- Holds the battery's arming plug and a servo switch where the crew can reach them from outside an unmanned aircraft with all hatches shut.
- Position: x to port from the centre plane, y aft of the rotor mast, z above the floor.
- It sits behind an opening in the port skin, 64 × 30 with 7 mm corners, centred at y −530, z 240. The skin is 1.38 thick and curved; its outside lies near x 123 at the centre.
- Plug socket: body 28 × 14, flange 33 × 19; the plug's grip is 26 × 12 and stands 18 above its seat.
- Switch: body Ø12, flange Ø16, 12 tall; it is worked by a pull pin with a Ø9 head.
- Both reach 22 behind their seat, with their leads beyond.
- A hand pulls the plug with about 50 N.
- Outdoors, dry. Two a year.

The plug should not stand out into the airstream, yet fingers must reach it. I put the floor at x 96, so the 18 mm plug ends at x 114, about level with the skin at its upper edge.

A hand can reach the plug but not grip it: the well leaves 9 mm above and below the grip and 7 mm ahead of it, and a fingertip needs at least 15 mm. So I ask the plug's designer to order it with an eye of 11 × 3 mm through its outer end, and to give it a pull loop of 10 mm webbing, 60 mm long. One finger then pulls the 50 N from outside, and for flight the loop is tucked into the gap under the plug.

The switch's pull pin can't be gripped either: its head has 10.5 mm free above and below and 8.5 mm behind it. I ask the switch's designer for a cord loop on the pin, 60 mm long, and for a switch of the kind that is on with its pin out, so that pin and loop stay on the ground. The program draws only the well, which has room for the plug's loop: the gap under the plug is 9 mm high and 16 mm deep over the socket's flange, and takes the webbing folded on edge.

A curved flange on a thin box would need a mould in most processes. Sintered PA12 gives it directly, and the visible face is painted. The flange follows the inside of the skin, is 1.5 mm thick and reaches 8 mm past the opening all round. It is bonded from inside, so a pull on the plug presses it against the skin.

The walls are 1.5 mm and the floor is 2 mm. The socket's cut-out is 28.3 × 14.3 at y −542 and the switch's hole is 12.3 mm at y −511. That leaves 6.5 mm between their flanges and 0.15 mm for glue round each body.

CAD program (build123d, mm):

```python
"""Arming well. Its flange is bonded inside the skin."""

import math
from bisect import bisect
from functools import cache
from itertools import accumulate
from build123d import *

BOND = 0.15
HULL = [
    (-835, 0, 142, 142, 142, 2, 2),
    (-825, 34, 111, 168, 142, 2, 2),
    (-795, 60, 88, 193, 143, 2, 2),
    (-735, 87, 70, 231, 144, 2, 2.1),
    (-640, 117, 52, 283, 147, 2, 2.2),
    (-500, 152, 31, 334, 150, 2, 2.4),
    (-350, 176, 18, 362, 150, 2.1, 2.7),
    (-200, 187, 15, 375, 150, 2.1, 2.9),
    (-60, 191, 24, 382, 150, 2.1, 3.2),
    (20, 192, 46, 384, 150, 2.1, 4),
    (70, 192, 83, 385, 150, 2.1, 4.6),
    (125, 192, 95, 386, 150, 2.1, 5),
    (250, 191, 95, 388, 150, 2.1, 5),
    (400, 179, 95, 392, 152, 2.1, 5),
    (520, 143, 95, 395, 164, 2.4, 4.6),
    (640, 96, 96, 399, 189, 2.6, 3.9),
    (760, 66, 97, 405, 214, 2.9, 3.2),
    (880, 55, 99, 409, 231, 3, 2.9),
    (1000, 45, 111, 402, 246, 3, 2.7),
    (1070, 29, 156, 393, 276, 2.8, 2.6),
    (1112, 11, 255, 386, 320, 2.6, 2.5),
]
NOSE_Y = HULL[0][0]
HULL_WALL = 1.38
HULL_DRAFT = 3
HATCH_LAND = 8
WELL_AT, WELL_SIZE, WELL_R, WELL_FLOOR, WELL_WALL = (-530, 240), (64, 30), 7, 96, 1.5  # open, in the port side, for the arming plug and the servo switch
ARMING_Y = -542
ARMING_SIZE = (28, 14)
SWITCH_Y = -511
SWITCH_D = 12
X = Vector(1, 0, 0)
CUT = Mode.SUBTRACT


def smooth(xs, rows, x):
    """The row at x, on curves that pass through the given rows and never overshoot them."""
    k = min(max(bisect(xs, x) - 1, 0), len(xs) - 2)

    def rate(i, j):
        return (rows[i + 1][j] - rows[i][j]) / (xs[i + 1] - xs[i])

    def slope(i, j):
        if i in (0, len(xs) - 1):
            return rate(min(i, len(xs) - 2), j)
        p, q, a, b = rate(i - 1, j), rate(i, j), xs[i] - xs[i - 1], xs[i + 1] - xs[i]
        return 3 * (a + b) / ((2 * b + a) / p + (b + 2 * a) / q) if p * q > 0 else 0

    h = xs[k + 1] - xs[k]
    t = (x - xs[k]) / h
    return [(1 + 2 * t) * (1 - t) ** 2 * rows[k][j] + t * (1 - t) ** 2 * h * slope(k, j) + t * t * (3 - 2 * t) * rows[k + 1][j] + t * t * (t - 1) * h * slope(k + 1, j) for j in range(len(rows[k]))]


def evenly(points, count):
    """So many points at even steps along a fine chain of points."""
    run = [0, *accumulate(math.dist(a, b) for a, b in zip(points, points[1:]))]
    spots = [(min(bisect(run, s := run[-1] * k / (count - 1)) - 1, len(run) - 2), s) for k in range(count)]
    return [tuple(a + (b - a) * (s - run[i]) / (run[i + 1] - run[i]) for a, b in zip(points[i], points[i + 1])) for i, s in spots]


def unit(v):
    size = math.hypot(*v)
    return tuple(a / size for a in v)


def fair(points):
    """A spline through points, at even steps of its parameter."""
    ends = [(Vector(a) * -3 + Vector(b) * 4 - Vector(c)) * way / 2 for (a, b, c), way in ((points[:3], 1), (points[:-4:-1], -1))]
    return Edge.make_spline([Vector(p) for p in points], ends, parameters=list(range(len(points))), scale=False)


def sunk(curve, at, depth):
    """The section curve(at) of a lofted face, moved in by depth along the face's normals."""
    here, before, after = curve(at), curve(at - 0.02), curve(at + 0.02)
    moved = []
    for k, (p, a, b) in enumerate(zip(here, before, after)):
        u = [j - i for i, j in zip(here[max(k - 1, 0)], here[min(k + 1, len(here) - 1)])]
        v = [j - i for i, j in zip(a, b)]
        normal = unit((u[1] * v[2] - u[2] * v[1], u[2] * v[0] - u[0] * v[2], u[0] * v[1] - u[1] * v[0]))
        moved.append(tuple(i + depth * n for i, n in zip(p, normal)))
    return moved


def hull_row(y):
    return smooth([math.sqrt(r[0] - NOSE_Y) for r in HULL], [r[1:] for r in HULL], math.sqrt(y - NOSE_Y))


@cache
def hull_curve(y):
    """The port half of the section at y, from keel to crown."""
    half, keel, crown, mid, above, below = hull_row(y)
    fine = []
    for k in range(-120, 121):
        high, n = (crown - mid, above) if k > 0 else (mid - keel, below)
        c, s = math.cos(k * math.pi / 240), math.sin(k * math.pi / 240)
        r = (abs(c) ** n + abs(s) ** n) ** (-1 / n)
        fine.append((half * r * c, y, mid + (high - half * r * c * math.tan(math.radians(HULL_DRAFT))) * r * s))
    return evenly(fine, 37)


def hull_line(y, depth):
    """The port half of the flat section at y, so far under the face."""
    points = sunk(hull_curve, y, depth)
    again = {k: sunk(hull_curve, y + k, depth) for k in (-1, 1)}
    return [tuple(p[i] - (p[1] - y) * (b[i] - a[i]) / (b[1] - a[1]) for i in range(3)) for p, a, b in zip(points, again[-1], again[1])]


def hull_ring(y, depth):
    """The whole section at y, so far under the face."""
    port = hull_line(y, depth)
    port = [(0, y, port[0][2]), *((p[0], y, p[2]) for p in port[1:-1]), (0, y, port[-1][2])]
    return Wire([fair(port), fair([(-x, y, z) for x, y, z in port[::-1]])])


@cache
def inside(y0, y1, depth):
    """The fuselage between two stations, so far under its face."""
    count = max(round((y1 - y0) / 22), 2)
    return Solid.make_loft([hull_ring(y0 + (y1 - y0) * k / count, depth) for k in range(count + 1)])


def stand(at, way=(0, 0, 1), x=None):
    """The place at a point, with its z along way."""
    return Plane(origin=at, x_dir=x, z_dir=way).location


def rod(d, at, way, length, mode=Mode.ADD):
    with Locations(stand(at, way)):
        Cylinder(d / 2, length, align=(Align.CENTER, Align.CENTER, Align.MIN), mode=mode)


def bore(d, at, way, depth):
    rod(d, at, way, depth, CUT)


def pane(at, size, radius, plane=Plane.XY):
    with BuildSketch(plane) as sketch:
        with Locations(at):
            RectangleRounded(*size, radius)
    return sketch.sketch


HULL_IN = HULL_WALL + BOND


def well_outline(grow=0.0, x=0):
    return pane(WELL_AT, [v + 2 * grow for v in WELL_SIZE], WELL_R + grow, Plane.YZ.offset(x))


ends = [WELL_AT[0] + side * (WELL_SIZE[0] / 2 + HATCH_LAND + 4) for side in (-1, 1)]
with BuildPart() as flange:
    extrude(well_outline(HATCH_LAND), 200)
    add(inside(*ends, HULL_IN + WELL_WALL), mode=CUT)
with BuildPart() as well:
    extrude(well_outline(WELL_WALL, WELL_FLOOR - 2), 100)
    add(flange.part)
    add(inside(*ends, HULL_IN), mode=Mode.INTERSECT)
    extrude(well_outline(0, WELL_FLOOR), 100, mode=CUT)
    extrude(pane((ARMING_Y, WELL_AT[1]), [v + 2 * BOND for v in ARMING_SIZE], 2, Plane.YZ.offset(WELL_FLOOR)), -2, mode=CUT)
    bore(SWITCH_D + 2 * BOND, (WELL_FLOOR, SWITCH_Y, WELL_AT[1]), -X, 2)

result = well.part
```
